- Reinforces a 3.42 mm steel side plate where a gearmotor is bolted to its outside. The motor drives a rubber track through an overhung sprocket.
- Datum: the output axis, x forward, z up.
- Four M8 bolts pass through at (±52, 16) and (±38, -48).
- The motor, 100 mm across, passes through at (0, 80).
- A bulkhead stands across the plate at x -135, from z -50 upward. A rib's rear face is at x 79.
- The plate's lower edge rises from (-30, -118) to (-135, -50).
- Load: 1.24 kN of track pull at peak torque, 100 mm outboard of the plate, in both directions.
- Wet, outdoor use; 1,600 a year.

The pull bends the plate with 124 N m. To be safe I let the side behind the bolts carry it all. Over a net height of 114 mm at the rear bolt, the 3.42 mm sheet alone would see about 560 MPa. A 6.35 mm plate laid against it brings that to about 140 MPa, with each layer bending by itself, so S235 is enough.

It is a flat laser-cut piece. It runs from bulkhead to rib, where the side plate is held, and its lower rear edge follows the slope of the side plate. A 59 mm radius at the top clears the motor by 9 mm. The bolt holes are 10 mm, so they need not line up exactly with the side plate's after welding. All outer corners have 8 mm radii.

CAD program (CadQuery, mm):

```python
"""Doubler. Inside the side plate, where the track's pull on the overhung sprocket would bend it.
Drawn flat, with x forward and y up (the brief's z); the output axis is at SPROCKET, not at the origin."""

import cadquery as cq

LINK = 6.35
WEB = 7.94
M8_CLEAR = 9
SPROCKET = (-205, 274)
SHELF_FROM = -215
GUSSET_X = (-122, 163)
MOTOR_RISE, MOTOR_R = 80, 50
MOTOR = (SPROCKET[0], SPROCKET[1] + MOTOR_RISE)
GEAR_BOLTS = [(-52, 16), (52, 16), (-38, -48), (38, -48)]  # from the sprocket's axis
LINER_FROM = GUSSET_X[0] - WEB / 2
DOUBLER_BOTTOM, DOUBLER_TOP = 166, 304
SEAM_X = -340
BOX_FLOOR = 224

motor = cq.Workplane("XY").center(*MOTOR).circle(MOTOR_R + 9).extrude(LINK, both=True)
bolts = (
    cq.Workplane("XY")
    .center(*SPROCKET)
    .pushPoints(GEAR_BOLTS)
    .circle(M8_CLEAR / 2 + 0.5)
    .extrude(LINK, both=True)
)

doubler = (
    cq.Workplane("XY")
    .polyline([
        (SEAM_X, BOX_FLOOR + 6),
        (SHELF_FROM - 18, DOUBLER_BOTTOM),
        (LINER_FROM, DOUBLER_BOTTOM),
        (LINER_FROM, DOUBLER_TOP),
        (SEAM_X, DOUBLER_TOP),
    ])
    .close()
    .extrude(LINK / 2, both=True)
    .cut(motor)
    .edges("|Z")
    .fillet(8)
    .cut(bolts)
)

result = doubler
```
